- Closes the lower end of a vertical vacuum body and carries the plate that a clay rod hangs from.
- Datum: body axis and the plate's top face.
- Body tube: steel, 125 mm outside, 117 mm bore, opened to 120 mm from its end at +0.5 up to a shoulder at +22. The joint must be airtight for good.
- Plate: recess 68 mm across, 4 mm deep; O-ring between 72 and 80 mm diameter; four M8 screws evenly spaced on a 96 mm circle, reaching +10; a 6 mm dowel on the same circle, midway between two of them, reaching +6.
- A 52 mm filter is taken out through this piece, and the body is painted, cleaned and drained through it.
- 550 N down and 75 N m of tilt; −0.7 bar inside.
- 30 a year.

An airtight joint to a steel tube means a weld, so the disc is S235, turned from hollow bar. Its rim fits the 120 mm seat and stops on the shoulder at 22 mm. A 3.5 mm bevel at the lower edge takes the weld, which is dressed flush so that the plate meets a flat face.

A 3 mm spigot, 0.04 mm under the recess, centres the plate. The bore is 60 mm, which lets the 52 mm filter through. Above it the top face falls as a funnel from the tube's wall to the bore, so water runs out and no ledge holds slurry.

The M8 holes are blind, with 12 mm of thread and over 2 mm of steel left below the funnel, so none of them leaks. Threads and dowel hole are cut after welding, when the disc has stopped moving. The dowel hole is 6.3 mm: it only sets the angle, and the spigot does the centring.

The model, in CadQuery:

```python
"""Base disc. Its funnel drains the body; through its bore the inside is painted and cleaned, and the filter changed."""

import math
import cadquery as cq

M8 = (8, 1.25)
LEAD = 0.5  # lead-in chamfer of seats and pilots
FIT = 0.04  # a pilot is this much under its bore
PILOT_D, PILOT_H = 68, 3  # centres the body
BASE_PCD = 96
BODY_D = 125
BODY_WALL = 4
BODY_BORE = BODY_D - 2 * BODY_WALL
BODY_SEAT_D = 120  # bored into the tube's end; the disc stops on its shoulder
INSET_D = BODY_SEAT_D - 0.15
BASE_H, BASE_BORE, BASE_FUNNEL_H, WELD_PREP = 22, 60, 10, 3.5  # its weld lies in the bevel and is dressed flush
BASE_THREAD_L, BASE_DRILL_L, BASE_DOWEL_D, BASE_DOWEL_L = 12, 14.5, 6.3, 8


def polar(r, angle):
    return r * math.cos(math.radians(angle)), r * math.sin(math.radians(angle))


def bolt_circle(pcd, count, start=0):
    return [polar(pcd / 2, start + k * 360 / count) for k in range(count)]


BASE_HOLES, DOWEL_AT = bolt_circle(BASE_PCD, 4, 45), polar(BASE_PCD / 2, 90)


def round_piece(points):
    """A round piece from its outline (radius, height)."""
    return cq.Workplane("XZ").polyline(points).close().revolve(360, (0, 0, 0), (0, 1, 0))


def point_length(d):
    """Length of a 140 degree drill point."""
    return d / 2 * math.tan(math.radians(20))


def blind_holes(places, d, depth, thread=None, thread_l=0):
    """Drilled holes along +z, tapped over their first thread_l."""
    mouth = [(thread[0] / 2, 0), (thread[0] / 2, thread_l), (d / 2, thread_l)] if thread else [(d / 2, 0)]
    hole = round_piece([(0, 0), *mouth, (d / 2, depth), (0, depth + point_length(d))]).val()
    return cq.Workplane("XY").pushPoints(places).eachpoint(lambda loc: hole.moved(loc))


def tap_drill(thread):
    return {M8: 6.8}.get(thread, thread[0] - thread[1])


def base_outside():
    """From the pilot up: seal face, weld bevel, rim."""
    pilot, rim = (PILOT_D - FIT) / 2, INSET_D / 2
    return [
        (pilot - LEAD, -PILOT_H),
        (pilot, LEAD - PILOT_H),
        (pilot, 0),
        (rim - WELD_PREP, 0),
        (rim, WELD_PREP),
        (rim, BASE_H - LEAD),
        (rim - LEAD, BASE_H),
    ]


BASE_FUNNEL = [(BODY_BORE / 2, BASE_H), (BASE_BORE / 2, BASE_H - BASE_FUNNEL_H)]

result = (
    round_piece([(BASE_BORE / 2, -PILOT_H), *base_outside(), *BASE_FUNNEL])
    .cut(blind_holes(BASE_HOLES, tap_drill(M8), BASE_DRILL_L, M8, BASE_THREAD_L))
    .cut(blind_holes([DOWEL_AT], BASE_DOWEL_D, BASE_DOWEL_L))
)
```
